Behind a cutting machine's cross-beam a drag chain, 120 mm wide and 50 mm high, lies level with its middle 70 mm from the beam's back face. Two of these parts, with their middles 1,600 mm apart, support it; chain and lines weigh about 5 kg/m.

From each part's middle, at the level of the chain's underside, the beam offers M6 threads 24 mm lower at 0 and ±700 mm. In the first part, the chain's fixed end takes two M5 screws from above, at +440 mm, 40 and 100 mm from the beam. Three 12 mm gas hoses also rise through it at 0, between 58 and 84 mm from the beam, and bend toward + on a 50 mm radius. A rubber edge trim, which takes 2 mm of their opening all round, keeps them off the cut sheet. Both positions should share one drawing, which makes 120 a year.

The chain needs a floor, an outer edge to keep it on, and a way to hang from the beam. One S235 sheet, 3 mm thick and 1,598 mm long, gives all three with two bends. A 36 mm flange goes down against the beam, the floor runs out 134 mm, and a 25 mm lip turns up, half the chain's height. The chain has 4 mm to the lip and 10 mm to the beam.

The flange hangs below the floor, so its screws stay in reach with the chain in place.

The M5 screws of the chain's end get clinch nuts, since 3 mm is thin for a thread and the underside is awkward to reach. The hose window is 80 x 50 mm and reaches 60 mm to the + side but only 20 mm to the other, because the hoses are already bending there. Both trays are cut alike; the second leaves its window and nut holes unused.

At 1,600 mm the two trays would meet end to end with no gap, and their 6.6 mm screw holes let each shift only 0.3 mm, so sheets cut or painted slightly long wouldn't go on side by side. The length of 1,598 mm leaves 2 mm between them.

The part in CadQuery (millimetres):

```python
"""Chain tray. x = 0 is its middle; y and z start at the beam's lower front edge, so the beam's back face is y = 250 and the chain's underside z = 231."""

import cadquery as cq

CLEAR = {3: 3.4, 4: 4.5, 5: 5.5, 6: 6.6, 8: 9, 10: 11, 12: 13.5, 16: 17.5}
CLINCH = {4: (5.4, 7.9), 5: (6.4, 8.7)}  # clinch nuts: hole, body


def pair(half, middle=0):
    return (middle - half, middle + half)


def row(count, pitch, middle=0):
    return [middle + (k - (count - 1) / 2) * pitch for k in range(count)]


CHAIN_END = 60
BEAM_CHAIN = dict(width=120, pitch=95, lower=1170, upper=1435)
BEAM_D = 250
TRAY_L, TRAY_T, TRAY_W, TRAY_Z, TRAY_XS = 1598, 3, 137, 231, pair(800, 700)  # 2 shorter than the trays' spacing, so that they don't meet
TRAY_HOLES = [(x, 207) for x in row(3, 700)]
BEAM_BEND_X, BEAM_CHAIN_Y = 1480, 320
TRAY_WINDOW = (pair(40, 20), pair(25, BEAM_CHAIN_Y), 10)

back = BEAM_D + TRAY_W
inner, outer = TRAY_T, 2 * TRAY_T  # bend radii

# The screws in a drag chain's end link
fixed_end_x = BEAM_BEND_X - TRAY_XS[0] + CHAIN_END / 2 - BEAM_CHAIN["lower"]
fixed_end = [(fixed_end_x, y) for y in pair(BEAM_CHAIN["width"] / 4, BEAM_CHAIN_Y)]

(x0, x1), (y0, y1), window_r = TRAY_WINDOW
window = (
    cq.Workplane("XY")
    .box(x1 - x0, y1 - y0, TRAY_T, centered=False)
    .edges("|Z")
    .fillet(window_r)
    .translate((x0, y0, TRAY_Z - TRAY_T))
)

tray = (
    cq.Workplane("YZ")
    .moveTo(back - TRAY_T, TRAY_Z + 25)
    .vLineTo(TRAY_Z + inner)
    .tangentArcPoint((-inner, -inner))
    .hLineTo(BEAM_D + outer)
    .tangentArcPoint((-outer, -outer))
    .vLineTo(TRAY_Z - 36)
    .hLine(TRAY_T)
    .vLineTo(TRAY_Z - outer)
    .tangentArcPoint((inner, inner))
    .hLineTo(back - outer)
    .tangentArcPoint((outer, outer))
    .vLineTo(TRAY_Z + 25)
    .close()
    .extrude(TRAY_L / 2, both=True)
    .copyWorkplane(cq.Workplane("XZ", origin=(0, BEAM_D, 0)))
    .pushPoints(TRAY_HOLES)
    .circle(CLEAR[6] / 2)
    .cutBlind(-TRAY_T)
    .cut(window)
    .copyWorkplane(cq.Workplane("XY", origin=(0, 0, TRAY_Z)))
    .pushPoints(fixed_end)
    .circle(CLINCH[5][0] / 2)
    .cutBlind(-TRAY_T)
)

result = tray
```
